Oil must pass from a valve block to a ring-shaped manifold above it, on top of a hydraulic grab. Both connections are cutting-ring couplings for 25 mm tube, with nuts 24 mm long. They face outward in one vertical plane, and their tube stops lie one exactly 240 mm above the other; the lower stop is the datum. A second pipe loops between them in the same plane, from 47 to 193 mm up and out to 133 mm. The oil is at 200 bar, and the pump sends 60 L/min. The manifold feeds cylinders of 100 mm bore with 70 mm rods; as these draw in, up to 118 L/min can come back through the pipe. The grab is jolted all day, in dirt and damp. One is needed per grab, 20 a year.

Both mouths face the same way, so the simplest path is a U: one 180° bend with a centre-line radius of 120 mm, half the distance between them. It passes round the other pipe with 35 mm between the two.

Each end has 60 mm of straight tube. The nut takes 24 mm, and the rest lets it slide back while the cutting ring is set.

I use steel hydraulic tube, 25 × 2.5 mm. The 20 mm bore keeps 60 L/min to 3.2 m/s. The returning 118 L/min reaches 6.3 m/s, which is brisk, but over half a metre of pipe it costs only about 0.2 bar with warm oil. The wall carries 20 MPa × 20 / (2 × 2.5) = 80 MPa; on the outside of the bend it thins to about 2.3 mm, which still gives under 90 MPa. A hose of this bore would need elbows at its ends, since the usual two-wire kind mustn't bend tighter than a radius of about 240 mm. Among jolting refuse a steel pipe can't chafe through, and with nothing moving between its ends it needn't flex.

CAD program (CadQuery, mm):

```python
"""Upper feed pipe."""

import cadquery as cq

TANK_TOP = 2605
LID_T = 45
LID_TOP = TANK_TOP + LID_T
VALVE_PORT_ZS = (90, 30)
PIPE = (25, 2.5)
PIPE_LEG = 60
MAIN_ZS = (2860, 2920)


def tube_section(d, wall):
    return cq.Workplane("XY").circle(d / 2).circle(d / 2 - wall)


def u_pipe(radius, back):
    """From the lower tube stop it runs outward along z, turns up toward x, and comes back."""
    path = (
        cq.Workplane("XZ")
        .moveTo(0, 0)
        .lineTo(0, PIPE_LEG)
        .threePointArc((radius, PIPE_LEG + radius), (2 * radius, PIPE_LEG))
        .lineTo(2 * radius, PIPE_LEG - back)
    )
    return tube_section(*PIPE).sweep(path)


def feed_pipe_bend(i):
    return (MAIN_ZS[i] - LID_TOP - VALVE_PORT_ZS[i]) / 2, PIPE_LEG


result = u_pipe(*feed_pipe_bend(1))
```
